Each press of a watch's stopwatch button must turn a seven-lobed control wheel by exactly half a lobe's pitch. Design the toothed piece that does this, for 20 watches a year. It lies on the lobed wheel, in a layer 0.62 high, and both turn on a screw shoulder 0.86 across. A pin 0.51 thick, 1.0 mm from the axis at 0 degrees, locks them together, and a tooth's driven face must then stand at -50 degrees. The sprung pawl is 0.5 thick with a tip 0.2 across, centred 1.78 out, pushes clockwise and drags back over the next tooth. A sprung nose 1.2 across, centred 2.2 out when free and pushed about 0.2 further out by the teeth, holds the wheel between presses.

Half of a seventh of a turn is 25.7 degrees, so there are 14 teeth. Their tips lie at a radius of 2.0 and their roots at 1.55. The pawl's tip reaches in to 1.68, so it bears on the face without rubbing the root.

The driven face is radial, to give the pawl a square push. The back is a long slope, over which the pawl rides when the button returns. The holding nose rests on two neighbouring tips.

The bore is 0.9. The pin's hole lies midway in the ring, with 0.3 of metal to the bore and 0.3 to the tooth roots.

The piece is cut by laser from spring steel strip, which resists the pawl's wear, and polished. At 0.6 thick it fills its layer and gives the 0.5 thick pawl its full width.

CAD program (CadQuery, mm):

```python
"""Column ratchet."""

from math import cos, radians, sin
import cadquery as cq


def polar(r, angle):
    return r * cos(radians(angle)), r * sin(radians(angle))


PIN_D = 0.5
HUB_D = 0.9
COLUMNS = 7
TOOTH_FACE = -50


def star(count, *tooth, turn=0):
    """The points (radius, angle) of one tooth, repeated all round."""
    return [polar(r, turn + a + 360 * k / count) for k in range(count) for r, a in tooth]


result = (
    cq.Workplane("XY")
    .polyline(star(2 * COLUMNS, (1.55, -17), (2, -1.5), (2, 0), (1.55, 0), turn=TOOTH_FACE))
    .close()
    .moveTo(0, 0)
    .circle(HUB_D / 2)
    .moveTo(*polar(1, 0))
    .circle(PIN_D / 2)
    .extrude(0.6)
)
```
